- Between a motor and a guard plate, a turning pulley hub lies open in a gap of 10 mm. This part hides them, and takes the plate along when the motor is shifted to tension its belt.
- Datum: the plate's face toward the motor, and the hub's axis.
- Plate: 3 mm steel with a 92 mm hole. This part is welded to its face. Screw heads slide past on the plate, no closer than 71 mm to the axis.
- Hub: 84 mm across, 1,470 rpm.
- Motor nose: begins 10 mm from the plate with 120 mm diameter and widens to 132 mm over the next 17 mm. It stands still, and moves up to 70 mm sideways with the motor.
- Force: only what slides the slackened plate, which weighs about 1 kg.
- 120 a year.

A short ring round the hub does both jobs: it covers the gap, and the motor's nose pushes it sideways from within. It is sawn from standard S235 tube, 133 x 3.6 mm, with no other machining.

It is 16 mm long. Ten of these bridge the gap, and the last 6 reach over the nose. There the nose has grown to about 124 mm, and the tube's bore is 125.8 mm. So the ring slips on with 0.8 mm to spare at each side, and follows the motor almost without lost motion. That holds for tube of nominal size. Tube may come 1% small outside and 10% thick in the wall, which leaves a bore just under 124 mm, and such a ring would jam on the nose. So the bore is measured before sawing, and tube that is narrower than 125 mm anywhere is not used. Tube of 127 mm with the same wall would have a bore of 119.8 mm and would not pass over the nose at all.

Outside, the ring's radius is 66.5 mm, which leaves about 5 mm to the sliding screw heads for the weld. The hub turns 21 mm inside the bore, well clear of it.

CAD program (CadQuery, mm):

```python
"""Hub collar. Reaches over the motor's nose: it hides the pulley's hub, and takes the cover along when the belt is tensioned.
x runs toward the motor from the cover plate's far side; the face that the collar is welded to lies at x = 3."""

import cadquery as cq

SLOT_COVER_T = 3
HUB_COLLAR = (133, 3.6, 16)

d, wall, length = HUB_COLLAR
result = (
    cq.Workplane("YZ", origin=(SLOT_COVER_T, 0, 0))
    .circle(d / 2)
    .circle(d / 2 - wall)
    .extrude(length)
)
```
